Design the end housing of a belt-driven slide, one part for both the driven and the idler end, 4,000 a year, used indoors. From the rail's end face (x), the mid-plane (y) and the bed (z), it holds a pulley 26 mm across its flanges and 20 mm long at x 28.5, z 29, in two bearing caps with 28 mm spigots and flanges 35.2 × 2.5 mm, each held by three M4 screws at radius 17.6 (one on top, two 20° below level), while a 15 mm belt pulls it towards the rail with up to 557 N through z 17.5 and 40.5. It also meets a 45 mm wide rail, whose sides have hollows of 15 mm radius, 1.7 mm deep at z 13, on four M4 screws at y ±7.5, z 8.5 and 29, the ends of 6 mm rods standing out 3 mm at y ±16.7, z 39, two stop buffers with 3.5 mm stems at y ±18.8, z 48.8, a cover with a tongue 25.9 mm wide that reaches in over the pulley to x 15.1, on M4 screws at y ±18.25, z 4.5 and 48.5, and a motor adapter on a 30 mm square of M4 round the pulley's axis; M3 nuts must pass into the rail's side slots at z 26.

Both bearing seats must share one axis, so the two 28 mm bores are cut in one pass. They also let the 26 mm pulley in from the side, already on its shaft. Milling from 6061-T6 bar needs no die and puts sound metal under seats and threads.

The pulley's room is 26.4 mm wide, which leaves flanks of 9.3 mm for the caps and the corner threads. Recesses 2.5 mm deep let the caps lie flush under a motor adapter. The back and part of the top are open, so the rail screws and the belt can be reached.

The 5.5 mm front wall seats on the rail. The belt pulls it home, so the screws don't carry the tension. The rod ends enter 6.5 mm holes, with room for the scatter of an extruded rail. The underside stands 0.5 mm off the bed, so only the rail seats there. Notches 6.4 mm wide admit the M3 nuts.

The model, in CadQuery:

```python
"""Housing. The same at both ends; x runs outward from the face that seats on the rail."""

import math
import cadquery as cq

PITCH = {3: 0.5, 4: 0.7, 5: 0.8, 6: 1.0}
CLEARANCE = {3: 3.4, 4: 4.5}
SINK_D = {3: 6.72, 4: 8.96}  # ISO 10642
MOUTH = 0.3  # chamfer at tapped holes
LEAD_IN = 0.5
RAIL_W = 45
HOLLOW_Z, HOLLOW_R, HOLLOW_DEEP = 13, 15, 1.7
HOLLOW_Y = RAIL_W / 2 - HOLLOW_DEEP + HOLLOW_R
SIDE_SLOT_Z = 26
PORT_Y = 7.5
PORT_Z = (8.5, 29)
ROD_Y = 16.7
ROD_Z = 39
HOUSING_L, HOUSING_H, HOUSING_EDGE = 51, 52.5, 0.6
FOOT_GAP = 0.5  # under housings and covers, so that only the rail seats on the user's bed
AXIS_X, AXIS_Z = 28.5, 29
HATCH_X, ROOM_W = 14.8, 26.4  # behind HATCH_X the pulley's room is open at the top, under the cover's tongue
FRONT_WALL, ROOM_Z, ROOM_R = 5.5, (3, 49.5), 8.5
WINDOW_W, WINDOW_H, WINDOW_OFFSET = 22, 7, 11.5  # for the belt, and for the nose of the block that clamps it to the carriage, if that overruns
CORNER_Y, CORNER_Z = 18.25, (4.5, 48.5)
CORNER_THREAD, CORNER_DRILLED = 6.4, 7.6
MOTOR_SQUARE = 30  # four M4 for the motor's adapter
FLANK_THROUGH = 12.5  # a depth that clears the side wall
NOTCH_L, NOTCH_W = 6, 6.4  # lets M3 nuts into the side slots
NOTCH_DEEP, NOTCH_R = 5, 2.2
DOWEL_D, DOWEL_DEEP = 6.5, 4  # with room for the scatter of the extruded rod seats
RECESS_D = 35.6
CAP_FLANGE = 2.5
CAP_BORE = 28
CAP_SCREW_R, CAP_SCREW_ANGLES = 17.6, (90, 200, 340)
SINK_RELIEF = 0.2  # the heads bear on the cap, not on the housing
BUMPER_D = 7.4
BUMPER_Y, BUMPER_Z = (RAIL_W - BUMPER_D) / 2, HOUSING_H - BUMPER_D / 2  # set right into the corners
STEM_HOLE = 3.3
STEM_HOLE_DEEP = 7
SIDES = (-1, 1)
PORTS = [(s * PORT_Y, z) for z in PORT_Z for s in SIDES]
CORNERS = [(s * CORNER_Y, z) for z in CORNER_Z for s in SIDES]
BUMPERS = [(s * BUMPER_Y, BUMPER_Z) for s in SIDES]
WINDOWS = [(0, AXIS_Z + s * WINDOW_OFFSET) for s in SIDES]
RODS = [(s * ROD_Y, ROD_Z) for s in SIDES]
MOTOR_HOLES = [(s * MOTOR_SQUARE / 2, t * MOTOR_SQUARE / 2) for s in SIDES for t in SIDES]
CAP_SCREWS = [(CAP_SCREW_R * math.cos(math.radians(a)), CAP_SCREW_R * math.sin(math.radians(a))) for a in CAP_SCREW_ANGLES]


def tapped_holes(body, points, size, thread, drilled):
    return (
        body.pushPoints(points)
        .cskHole(size, size + 2 * MOUTH, 90, thread)
        .pushPoints(points)
        .hole(size - PITCH[size], drilled)
    )


def flank(side):
    """A side face of the housing, about the pulley's axis."""
    return cq.Plane((AXIS_X, side * RAIL_W / 2, AXIS_Z), (-side, 0, 0), (0, side, 0))


front = cq.Plane((0, 0, 0), (0, -1, 0), (-1, 0, 0))
housing = (
    cq.Workplane(origin=(0, 0, FOOT_GAP))
    .box(HOUSING_L, RAIL_W, HOUSING_H - FOOT_GAP, centered=(False, True, False))
    .edges("|X")
    .chamfer(HOUSING_EDGE)
)
for start, top in ((HATCH_X, 2 * HOUSING_H), (FRONT_WALL, ROOM_Z[1])):
    room = (
        cq.Workplane(origin=(start, 0, ROOM_Z[0]))
        .box(HOUSING_L, ROOM_W, top - ROOM_Z[0], centered=(False, True, False))
        .edges("|X")
        .fillet(ROOM_R)
    )
    housing = housing.cut(room)
housing = housing.cut(
    cq.Workplane("YZ").pushPoints(WINDOWS).slot2D(WINDOW_W, WINDOW_H).extrude(FRONT_WALL)
)
for s in SIDES:
    notch = (
        cq.Workplane(origin=(0, s * RAIL_W / 2, SIDE_SLOT_Z))
        .box(NOTCH_L, 2 * NOTCH_DEEP, NOTCH_W, centered=(False, True, True))
        .edges("|X")
        .fillet(NOTCH_R)
    )
    # the rail's hollows run out in these scoops
    scoop = cq.Workplane(origin=(0, s * HOLLOW_Y, HOLLOW_Z)).sphere(HOLLOW_R)
    housing = housing.cut(notch).cut(scoop)

housing = tapped_holes(
    housing.copyWorkplane(cq.Workplane("YZ", origin=(HOUSING_L, 0, 0))),
    CORNERS, 4, CORNER_THREAD, CORNER_DRILLED,
)
housing = (
    housing.copyWorkplane(cq.Workplane(front))
    .pushPoints(PORTS)
    .hole(CLEARANCE[4])
    .pushPoints(RODS)
    .cskHole(DOWEL_D, DOWEL_D + 2 * MOUTH, 90, DOWEL_DEEP)
    .pushPoints(BUMPERS)
    .cskHole(STEM_HOLE, STEM_HOLE + 2 * MOUTH, 90, STEM_HOLE_DEEP)
)
for s in SIDES:
    housing = (
        housing.copyWorkplane(cq.Workplane(flank(s)))
        .pushPoints([(0, 0)])
        .hole(RECESS_D, CAP_FLANGE)
        .pushPoints([(0, 0, -CAP_FLANGE)])
        .cskHole(CAP_BORE, CAP_BORE + 2 * LEAD_IN, 90, RAIL_W / 2)
        .pushPoints(CAP_SCREWS)
        .cskHole(4, SINK_D[4] + SINK_RELIEF, 90, FLANK_THROUGH)
        .pushPoints(MOTOR_HOLES)
        .cskHole(4, 4 + 2 * MOUTH, 90, FLANK_THROUGH)
    )

result = housing
```
